- Holds one end of a conveyor's side guide, and lets it be set to the carton's width.
- Datum: the conveyor's centre line and the top of its frame. The frame's side tube lies from 420 to 480 mm out, with its top at 0.
- Two M6 threads point up at 450 and 506 mm, level with the frame's top.
- The guide is a 3 mm stainless sheet, 126 mm high, standing with its middle 52 mm above the frame. It is welded on. Its inner face must be set anywhere from 192 to 310 mm from the centre line.
- Load per bar: 30 N of the guide's weight, and 100 N sideways from cartons.
- Set by hand with one key; carton dust.
- 800 a year, two on each side of a conveyor.

An angle does it: one leg lies on the frame and slides, the other stands up behind the guide. I cut it from 304 strip, 30 x 6 mm, since it is welded to a stainless guide and a coat would be scraped off by sliding.

A slot 226 mm long and 6.6 mm wide passes both screws, so the bar can't turn as it moves. The guide's face travels from about 185 to 349 mm off the centre line, more than asked. The upright leg is 65 mm high, enough for a good weld on the guide's lower half.

The weakest place is the slot at the frame's inner edge. There 30 N x 225 mm makes 6.8 N m on 23.4 mm of width, about 48 MPa; the cartons' outward push bends the bar the other way. Nobody should stand on it, though. The bend has a 12 mm inside radius, and the edges are broken 0.3 mm.

CAD program (CadQuery, mm):

```python
"""Guide bar."""

import cadquery as cq

EDGE_BREAK = 0.3  # on the cut edges of sheet and tube that a hand meets
CLEAR = {3: 3.4, 4: 4.5, 5: 5.5, 6: 6.6, 8: 9, 10: 11, 12: 13.5, 16: 18}
SIDE_GUIDE = (2000, 126, 3)
SIDE_GUIDE_X = 193.5
BAR_WIDTH = 30
BAR_THICK = 6
BAR_BEND = 12
BAR_END = 528
BAR_RISE = 65


def make_guide_bar():
    """It lies on z = 0, and slides under its two screws to suit the carton."""
    heel = SIDE_GUIDE_X + SIDE_GUIDE[2] / 2
    inside = (heel + BAR_THICK, 0, BAR_THICK)
    outside = (heel, 0, 0)
    slot = (
        cq.Workplane("XY", origin=(BAR_END - 125, 0, 0))
        .slot2D(226, CLEAR[6])
        .extrude(BAR_THICK)
    )
    return (
        cq.Workplane("XZ")
        .polyline([
            (heel, BAR_RISE),
            (heel, 0),
            (BAR_END, 0),
            (BAR_END, BAR_THICK),
            (heel + BAR_THICK, BAR_THICK),
            (heel + BAR_THICK, BAR_RISE),
        ])
        .close()
        .extrude(BAR_WIDTH / 2, both=True)
        .edges(cq.selectors.NearestToPointSelector(inside))
        .fillet(BAR_BEND)
        .edges(cq.selectors.NearestToPointSelector(outside))
        .fillet(BAR_BEND + BAR_THICK)
        .cut(slot)
        # both rims of every cut, but not the lines where the bend begins and ends
        .edges("(not |Y) or >Z or >X")
        .filter(lambda e: e.Length() > 2 * BAR_THICK)
        .chamfer(EDGE_BREAK)
    )


result = make_guide_bar()
```
